- Cools a solid-state relay under the insulated pan of a small oven.
- Relay: 45 wide, 58 long, 23 high, fixed by two M4 screws 47.6 apart along its length. Its terminals must face down to the technician.
- Mounting: two posts hang 10 below the pan, with M3 threads 70 apart on the same line as the relay's screws.
- Room: 54.6 from the posts' ends to the cover below, which lets air in.
- Heat: 12 W for about 5 minutes at switch-on, then a quarter of that.
- No fan.
- 2,000 a year.

The heavy load is short, so the metal's own heat capacity does most of the work. The sink weighs about 226 g, or 203 J/K. Twelve watts for 5 minutes is 3,600 J, which warms it by 18 K even if no heat leaves.

For the steady 3 W there are six fins, 3 thick and 22 high, three on each side of the relay. They point down like the relay. The 54 mm between the inner fins leaves the relay 4.5 on each side.

The 6 mm base is thick enough to tap M4 for the relay. It is 84 long, so the post screws, 70 apart, pass through 3.4 holes beyond the relay's ends and can be driven from below. The base hangs 10 off the pan, with air between.

Its section is constant, so each piece is sawn from a finned 6063-T6 profile, 100 wide, then drilled and tapped.

The part in OpenSCAD (millimetres):

```openscad
// Heat sink, drawn upside down: the face at z = 0 lies up against the posts' ends,
// and the fins, which point to +Z here, hang down in the oven.

$fn = 96;

CLEAR_M3 = 3.4;
RELAY_PITCH = 47.6;
SINK_W = 100;
SINK_L = 84;
SINK_BASE = 6;
SINK_PITCH = 70;
FIN_T = 3;
FIN_H = 22;
FIN_PITCH = 10;
FILLET = 1;
eps = 0.01;

module section() {
    // outer corners, then inner ones
    offset(r = FILLET) offset(delta = -FILLET)
        offset(r = -FILLET) offset(delta = FILLET) {
            translate([-SINK_W / 2, 0])
                square([SINK_W, SINK_BASE]);
            for (i = [-1, 1], n = [0 : 2])
                translate([i * ((SINK_W - FIN_T) / 2 - n * FIN_PITCH) - FIN_T / 2, 0])
                    square([FIN_T, SINK_BASE + FIN_H]);
        }
}

module hole_pair(pitch, r) {
    for (y = [-pitch / 2, pitch / 2])
        translate([0, y, -eps])
            cylinder(r = r, h = SINK_BASE + 2 * eps);
}

module sink() {
    difference() {
        rotate([90, 0, 0])
            linear_extrude(height = SINK_L, center = true)
                section();
        hole_pair(RELAY_PITCH, 2);  // M4
        hole_pair(SINK_PITCH, CLEAR_M3 / 2);
    }
}

sink();
```
